Two of these uprights, 3,000 a year, are the long members of a robot's welded chassis. Positions are (ahead of the drive axle, above ground) in mm. Each stands on a floor plate at height 36, slotted at −250 and 200, and meets cross walls at −168, 145 and 335, the last only between heights 124 and 144, as it is cut away over the castor. It holds a rocker's 25 mm pivot pin at (−200, 100), loaded to 2.7 kN, with keeper screws M6 at (−200 ± 13, 77). Rocker stops need M6 at 104 ± 9, heights 68.9 and 128.2; a shelf needs M5 at (276 ± 25, 88). An 80 mm square motor at (0, 100), with glands 56 above its axis and 102 inboard of the rib, stands through it, rocks 7 mm up and 9 mm down, and is withdrawn sideways. Six M8 screws with 13 mm heads, on a 128 mm circle round that motor, two level with its axis and four at 45° above and below, go in from the rib's inner side. Another motor passes over the rib at 240 to 320, its body above 122 and its glands hanging down to 106. A battery plug comes through at (−222, 168), a 25 mm grommet at (−250, 58). Looms run along the top, and a castor swings under the front end.

One flat plate can do all this, so I laser-cut it from 6 mm S355 and tap it. The window for the wheel motor is 146 × 110 mm with R24 corners, and its top lies 1 mm above the glands, which pass it only when the motor is withdrawn, with the rocker level or lower. What rocks in the window is the plain body, between heights 51 and 147, and the window is open from 47 to 157. The screw heads reach 70.5 mm to each side of the axis and 51.8 mm below it, so they pass with 2.5 and 1.2 mm to spare, but only while the rocker is held level. Over the window the rib rises to 202 mm, which leaves a chord 45 mm deep. If the whole 2.7 kN crossed the window as shear, that chord would see 2,700 × 73/(6 × 45²/6) = 97 MPa.

Further forward the edge drops to 100 mm, so the other motor slides out over it. A nose then rises to the front wall's 144 mm, and its underside is cut up to a height of 86 mm to clear the castor. Six slots near the top edge take cable ties. The pivot hole is cut undersize and reamed after welding, because welding would pull it out of place.

CAD program (CadQuery, mm):

```python
"""Side rib. Its nose reaches over the castor; the lift motor slides off over its low stretch."""

import math
import cadquery as cq

CLEARANCE = 30
WHEEL_R = 100


def both(x, y):
    return [(-x, y), (x, y)]


FLOOR_T = 6
RIB_T = 6
FLOOR_Z = CLEARANCE + FLOOR_T
FRONT_WALL_Y = 335
RIB_TOP, RIB_FRONT, RIB_LOW, RIB_NOSE, RIB_END = 202, 160, 100, 144, -304
RIB_PORT = 25
RIB_PORT_AT = (-250, 58)
OVER_CASTOR = 124
TAB = (30, 4)
RIB_TABS = (-250, 200)
TIE_SLOT, TIE_BAR = (12, 8), 8
RIB_TIES = [(-110, RIB_TOP), (-85, RIB_TOP), (20, RIB_TOP), (50, RIB_TOP), (140, RIB_FRONT), (165, RIB_FRONT)]
ROCK, DROOP = 2, 2.5  # a drive wheel drops further than it rises, so that a worn tyre still reaches the floor
PIVOT_Y = -200
BLOCK_Y = 104
TAIL_R = 9
PIN_D = 25
KEEPER_SCREWS = both(13, 23)
BLOCK, BLOCK_SCREWS = (36, 16, 30), both(9, 0)
TAIL_REACH = BLOCK_Y - PIVOT_Y + BLOCK[0] / 2
DROOP_GAP, TAIL_GAP = [round(TAIL_REACH * math.tan(math.radians(angle)), 1) for angle in (DROOP, ROCK)]
SIDE_BLOCKS = [(BLOCK_Y, WHEEL_R + s * (TAIL_R + gap + BLOCK[1] / 2)) for s, gap in ((-1, DROOP_GAP), (1, TAIL_GAP))]
BATTERY_PLUG = (-222, 168)  # ahead of the drive axle, and above ground; it stands in a window of the left rib
PANEL_BOARD_AT = (-171, 276)
SHELF_SCREWS = both(25, 88)


def shifted(points, at):
    return [(x + at[0], y + at[1]) for x, y in points]


RIB_THREADS = {
    5: shifted(SHELF_SCREWS, (PANEL_BOARD_AT[1], 0)),
    6: [(PIVOT_Y + y, WHEEL_R - z) for y, z in KEEPER_SCREWS] + [p for at in SIDE_BLOCKS for p in shifted(BLOCK_SCREWS, at)],
}


def upright(outline, tabs, threads, ties, windows, pins, thick=RIB_T):
    """A plate that stands on the base by its tabs, drawn flat: x is ahead of the drive axle, y the height above ground."""
    x_min, x_max = min(x for x, _ in outline), max(x for x, _ in outline)
    plate = (
        cq.Workplane("XY")
        .polyline(outline)
        .close()
        .extrude(thick / 2, both=True)
        .edges("|Z")
        .filter(lambda e: e.Center().y > FLOOR_Z + 1 and x_min + 1 < e.Center().x < x_max - 1)
        .fillet(10)
    )
    plate = plate.union(cq.Workplane("XY").pushPoints([(x, FLOOR_Z) for x in tabs]).box(TAB[0], 2 * TAB[1], thick))
    plate = (
        plate.faces(">Z")
        .workplane(origin=(0, 0, thick / 2))
        .pushPoints([(x, top - TIE_BAR - TIE_SLOT[1] / 2) for x, top in ties])
        .slot2D(*TIE_SLOT)
        .cutThruAll()
    )
    for x, z, w, h, r in windows:
        plate = plate.cut(cq.Workplane("XY", origin=(x, z, 0)).box(w, h, 2 * thick).edges("|Z").fillet(r))
    for d, points in [*threads.items(), (PIN_D, pins)]:
        plate = plate.faces(">Z").workplane(origin=(0, 0, thick / 2)).pushPoints(points).hole(d)
    return plate


front = FRONT_WALL_Y + 1.5 * RIB_T
nose = [(front - 40, FLOOR_Z), (front - 26, 78), (front, 86), (front, RIB_NOSE), (front - 19, RIB_NOSE), (front - 19, RIB_LOW)]
back = [(226, RIB_LOW), (200, RIB_FRONT), (125, RIB_FRONT), (90, RIB_TOP), (RIB_END + 44, RIB_TOP), (RIB_END, OVER_CASTOR), (RIB_END, FLOOR_Z)]
windows = [(0, WHEEL_R + 2, 146, 110, 24), (*BATTERY_PLUG, 26, 46, 6)]

result = upright(nose + back, RIB_TABS, {**RIB_THREADS, RIB_PORT: [RIB_PORT_AT]}, RIB_TIES, windows, [(PIVOT_Y, WHEEL_R)])
```
